Inside the slim tail of a drone, one support must hold the cruise motor's speed controller and the rear satellite antenna's socket. 40 a year. Positions are stations aft of the nose, heights above a level 30 over the floor, and offsets from the centreline, in mm.

- Tail shell, 1.5 thick: 88 wide and from height 168 to 259 at station 908; 78 wide and 172 to 251 at 995. It closes in two halves over the support.
- A glass strip, 16 wide and 0.5 thick, runs inside each flank at height 208.
- Controller: base 24 × 74, centred at station 953, height 221 and 28 left, turned 4° with the taper. Its heat sink faces left through a window; its leads leave from the back. Two 2.2 screws sit at opposite corners, 18 × 67 apart.
- Antenna socket: ¼-36 thread, 8 hexagon, through a 3 thick panel with its top at station 908, height 261. The top shell has a 20.6 hole round it.
- Motor and servo leads pass lengthwise.

Both units must stand exactly at openings in a tapering shell, so the support takes its place from the shell itself. Two hoops follow the inside, one 18 mm long with a 2.5 mm wall and one 6 mm long with a 4 mm wall, and are glued to both halves. Their open middles let the leads through. Shapes like these suit powder-printed PA12.

A 2 mm plate between the hoops carries the controller at its 4° angle, with a web at each end that reaches to within 1 mm of the shell. A window of 18 × 56 mm behind the controller passes its leads. Two 6 mm bosses give the screws depth that the thin plate lacks.

The front hoop grows a 20 mm boss for the antenna socket, which stands up through the top shell. A hexagonal pocket under its 3 mm panel keeps the socket from turning, since nobody can hold it once the tail is closed.

Both hoops are notched over the glass strips, with 0.3 mm to spare above and below each strip.

The part in FreeCAD (millimetres):

```python
"""Tail cradle.

x is to the right of the centreline, y forward and z up, at the brief's heights. The nose is at y = 0, so a station s lies at y = -s.
"""

import math
import FreeCAD as App
import Part
from FreeCAD import Vector

HULL = 1.5
WEB = 2.5
BOND, BEAD = 0.15, 0.3  # glue line, and what the bead along the keel adds to it
SEAT = 0.1  # glue line between the glass strips and the notches' floors
PLAY = 0.3  # added to the antenna socket's thread and hexagon, and left above and below the glass strips
PILOT = {2.2: 1.7, 2.9: 2.3}  # for tapping screws
HULL_STRIP = 16
STRIP_T = 0.5
FUSELAGE = [
    (0, 5, 190, 195, 200, 2, 2),
    (20, 26, 171, 195, 219, 2, 2.1),
    (65, 59, 146, 195, 247, 2.05, 2.3),
    (150, 94, 121, 195, 277, 2.1, 2.7),
    (220, 107, 113, 195, 291, 2.1, 2.8),
    (300, 110, 110, 195, 299, 2.1, 2.8),
    (425, 104, 110, 197, 301, 2.1, 2.8),
    (540, 92, 118, 203, 296, 2.1, 2.8),
    (660, 71, 138, 208, 287, 2.1, 2.6),
    (750, 58, 153, 208, 277, 2.1, 2.3),
    (940, 42, 170, 208, 256, 2.1, 2.1),
    (1110, 34, 175, 208, 244, 2.1, 2.1),
    (1180, 33, 176, 208, 241, 2.1, 2.1),
    (1240, 25, 178, 208, 237, 2.1, 2.1),
    (1300, 5, 184, 208, 229, 2.1, 2.1),
]
HULL_STATIONS = [0, 4, 9, 15, 22, 31, 42, 55, 70, 88, 108, *range(130, 1300, 24), 1300]
PARTING_Z = 208
ANTENNA_S = (418, 908)
SMA = 6.35
SMA_HEX = 8
SMA_PANEL = 3
CONTROLLER_SCREWS = [(9, 33.5), (-9, -33.5)]
X, Y, Z = Vector(1, 0, 0), Vector(0, 1, 0), Vector(0, 0, 1)


def placed(shape, place):
    return shape.transformed(place.toMatrix())


def block(x0=-2000, x1=2000, s0=-2000, s1=2000, z0=-500, z1=900):
    return Part.makeBox(x1 - x0, s1 - s0, z1 - z0, Vector(x0, -s1, z0))


def slab(x0, x1, y0, y1, z0, z1):
    return block(x0, x1, -y1, -y0, z0, z1)


def rods(places, d, z0, z1):
    return [placed(Part.makeCylinder(d / 2, z1 - z0, Vector(0, 0, z0)), place) for place in places]


def hexagon(flats, z):
    r = flats / math.sqrt(3)
    points = [Vector(r * math.cos(k * math.pi / 3), r * math.sin(k * math.pi / 3), z) for k in range(6)]
    return Part.Face(Part.makePolygon(points + points[:1]))


def spline(points, first, last):
    """A smooth cubic through the points, with a knot at each and the given tangents at its ends."""
    end = len(points) - 1
    rows = [(points[0] + first * (1 / 3), 0)]
    for k in range(1, end):
        before = 3 if k == 1 else 2
        after = 3 if k == end - 1 else 2
        pole, share = rows[-1]
        pivot = 12 - before - after - before * share
        rows.append(((points[k] * 12 - pole * before) * (1 / pivot), after / pivot))
    poles = [points[-1], points[-1] - last * (1 / 3)]
    for pole, share in reversed(rows):
        poles.append(pole - poles[-1] * share)
    poles.append(points[0])
    poles.reverse()
    bspline = Part.BSplineCurve()
    bspline.buildFromPolesMultsKnots(poles, [4] + [1] * (end - 1) + [4], [float(k) for k in range(end + 1)], False, 3)
    return bspline.toShape()


def curve(rows, v):
    """The other columns at v, on smooth curves through the rows that never overshoot them."""
    steps = [b[0] - a[0] for a, b in zip(rows, rows[1:])]
    rates = [[(q - p) / h for p, q in zip(a[1:], b[1:])] for a, b, h in zip(rows, rows[1:], steps)]
    slopes = [rates[0], *([3 * (g + h) / ((2 * h + g) / p + (h + 2 * g) / q) if p * q > 0 else 0 for p, q in zip(a, b)]
                          for a, b, g, h in zip(rates, rates[1:], steps, steps[1:])), rates[-1]]
    k = min(sum(row[0] <= v for row in rows[1:]), len(steps) - 1)
    h, t = steps[k], (v - rows[k][0]) / steps[k]
    return [(1 + 2 * t) * (1 - t) ** 2 * a + t * (1 - t) ** 2 * h * p + t * t * (3 - 2 * t) * b + t * t * (t - 1) * h * q
            for a, b, p, q in zip(rows[k][1:], rows[k + 1][1:], slopes[k], slopes[k + 1])]


def round_point(rows, s, turn):
    half, low, mid, high, above, below = curve(rows, abs(s))
    c, n = math.cos(turn), math.sin(turn)
    power, height = (above, high - mid) if n >= 0 else (below, mid - low)
    r = (abs(c) ** power + abs(n) ** power) ** (-1 / power)
    return Vector(half * r * c, 0, mid + height * r * n)


def round_half(rows, s, side, inset=0, count=12):
    """The upper (1) or lower (-1) half of a section from right to left, inset square to the surface."""
    points = []
    for k in range(count + 1):
        turn = side * math.pi * k / count
        run = round_point(rows, s, turn + 1e-4) - round_point(rows, s, turn - 1e-4)
        normal = Vector(run.z, 0, -run.x if 0 < k < count else 0).normalize()
        slope = (round_point(rows, s + 0.5, turn) - round_point(rows, s - 0.5, turn)).dot(normal)
        bead = BEAD * min(math.sin(turn), 0) ** 16 * (inset > HULL)
        points.append(round_point(rows, s, turn) - normal * ((inset + bead) * math.hypot(1, slope)) - Y * s)
    return points


def round_arc(points, side):
    step = (points[1] - points[0]).Length
    return spline(points, Z * (side * step), Z * (-side * step))


def round_section(rows, s, inset=0):
    return Part.Wire([round_arc(round_half(rows, s, side, inset), side) for side in (1, -1)])


def hull(inset, s0, s1):
    """The fuselage's body, inset, from a little ahead of s0 to a little behind s1."""
    sections = [round_section(FUSELAGE, s, inset) for s in HULL_STATIONS if max(s0 - 40, 9 * (inset > 0)) <= s <= s1 + 40]
    return Part.makeLoft(sections, True, False, False, 8)


def hull_part(inset, s0, s1):
    return hull(inset, s0, s1).common(block(s0=s0, s1=s1))


def hull_top(s):
    return curve(FUSELAGE, s)[3]


SPINE = [App.Placement(Vector(0, -s, round(hull_top(s)) + 2), App.Rotation()) for s in ANTENNA_S]
CRUISE_CONTROLLER = App.Placement(Vector(-28, -953, 221), App.Rotation(Z, 4) * App.Rotation(Y, -90))
CONTROLLER_SEATS = [CRUISE_CONTROLLER * App.Placement(Vector(x, y, 1.5), App.Rotation()) for x, y in CONTROLLER_SCREWS]


def cut_jack_seat(body, place):
    """A hexagon keeps the antenna's jack from turning."""
    body = body.cut(rods([place], SMA + PLAY, -SMA_PANEL, 1)[0])
    return body.cut(placed(hexagon(SMA_HEX + PLAY, -16).extrude(Z * (16 - SMA_PANEL)), place))


def seam_band(s0, s1, grow=0):
    return block(s0=s0, s1=s1, z0=PARTING_Z - HULL_STRIP / 2 - grow, z1=PARTING_Z + HULL_STRIP / 2 + grow)


s0, s1 = ANTENNA_S[1] - 12, 995
rings = []
for a, b, wall in ((s0, s0 + 18, WEB), (s1 - 3, s1 + 3, 4)):
    rings.append(hull_part(HULL + BOND, a, b).cut(hull_part(HULL + BOND + wall, a - 1, b + 1)))

bracket = slab(-14, 14, -44, 44, -2, 30).cut(slab(-15, 15, -44 + WEB, 44 - WEB, 0, 31))
bracket = placed(bracket, CRUISE_CONTROLLER).common(hull(HULL + BOND + 0.5, s0, s1))
cradle = rings[0].multiFuse([rings[1], bracket]).removeSplitter()

cradle = cradle.cut(seam_band(s0 - 1, s1 + 4, PLAY).cut(hull(HULL + BOND + STRIP_T + SEAT, s0, s1)))  # over the seam strips

window = slab(-9, 9, -28, 28, -3, 1)
window = window.makeFillet(4, [e for e in window.Edges if e.BoundBox.ZLength > 1])
cradle = cradle.cut(placed(window, CRUISE_CONTROLLER))  # way for the leads

cradle = cradle.multiFuse(rods(CONTROLLER_SEATS, 6, -8, -2)).removeSplitter()
for pilot in rods(CONTROLLER_SEATS, PILOT[2.2], -9, 0):
    cradle = cradle.cut(pilot)

cradle = cradle.fuse(rods(SPINE[1:2], 20, -6, 0)[0]).removeSplitter()
cradle = cut_jack_seat(cradle, SPINE[1])

result = cradle
Part.show(result)
```
